A child's desk robot has a USB-C charging port in its back, which needs a cover against dust and crumbs that small fingers can open and nobody can lose. The port is a 13 x 7.4 opening with 3 mm corners in a 2 mm wall. Measured from its centre, a 2.4 hole for a tether lies 14 to one side at the same height. A charging lamp shines through a 1.6 hole 10 to the other side and 1 higher, and must stay visible. The cover may stand out 5 mm at most. It is opened every day or two, indoors, and 30,000 are needed a year.

It has to squeeze into a hard opening hundreds of times and bend on its own tether, so cover, strap and anchor are one soft TPE moulding.

A hollow skirt, 13.3 x 7.7 outside, enters the 13 x 7.4 opening with 0.15 of squeeze on each side. Its wall is 1.35, thin enough to give, and it is as deep as the panel, 2 mm, with a 0.4 chamfer to start it. The head is 16 x 10.4 and 1 thick; its edge ends 8 from the centre, so the lamp's hole, which begins at 9.2, stays free.

A strap 4 wide leads to a 2.4 stud. The barb behind the wall is 3.4 across and tapers to 1.4, so it pushes through the hole but does not fall out. A tab 6 wide and 3 high stands at the end away from the strap, where a pull peels the skirt out.

The part in build123d (millimetres):

```python
"""Port plug. Pulled out by its raised tab. A strap with a barbed stud keeps it on the robot while that charges."""

import math
from build123d import *

WALL = 2
DRAFT = 0.6
TETHER = 14
STUD_D = 2.4
PORT_W = 13
PORT_H = 7.4


def lean(height, draft=DRAFT):
    return abs(height) * math.tan(math.radians(draft))


def oblong(xs, ys, z, r=0, grow=0):
    (x0, x1), (y0, y1) = sorted(xs), sorted(ys)
    wire = Wire.make_polygon([(x0 - grow, y0 - grow, z), (x1 + grow, y0 - grow, z), (x1 + grow, y1 + grow, z), (x0 - grow, y1 + grow, z)])
    return Face(wire).fillet_2d(r + grow, wire.vertices()).outer_wire() if r else wire


def pad(xs, ys, root, tip, r=0, on=Plane.XY, draft=DRAFT):
    """A rib, block or pocket, at size at the tip and wider toward the root."""
    if not draft:
        return on * prism(oblong(xs, ys, root, r), tip - root)
    return on * Solid.make_loft([oblong(xs, ys, root, r, lean(tip - root, draft)), oblong(xs, ys, tip, r)], ruled=True)


def about(middle, width):
    return middle - width / 2, middle + width / 2


def prism(wire, height):
    return Solid.extrude(Face(wire), (0, 0, height))


def turned(*points):
    """Revolves a section of (radius, height) points about z. A third number rounds that corner."""
    section = Face(Wire.make_polygon([(r, 0, z) for r, z, *_ in points]))
    for r, z, corner in (point for point in points if len(point) > 2):
        section = section.fillet_2d(corner, section.vertices().sort_by_distance((r, 0, z))[:1])
    return Solid.revolve(section, 360, Axis.Z)


stud = STUD_D / 2
with BuildPart() as plug:
    with BuildSketch():
        RectangleRounded(PORT_W + 3, PORT_H + 3, 4)
        with Locations((TETHER / 2, 0)):
            SlotCenterToCenter(TETHER, 4)
    extrude(amount=1)
    with BuildSketch():
        RectangleRounded(PORT_W + 0.3, PORT_H + 0.3, 3.15)
        RectangleRounded(PORT_W - 2.4, PORT_H - 2.4, 1.8, mode=Mode.SUBTRACT)
    extrude(amount=-WALL)
    chamfer(plug.faces().sort_by(Axis.Z)[0].outer_wire().edges(), 0.4)
    add(Pos(TETHER, 0) * turned((0, 0), (stud, 0), (stud, -WALL - 0.1), (stud + 0.5, -WALL - 0.1), (stud - 0.5, -WALL - 1.9), (0, -WALL - 1.9)))
    add(pad(about(-PORT_W / 2 + 0.5, 1.4), about(0, 6), 1, 4, 0.6, draft=2))

result = plug.part
```
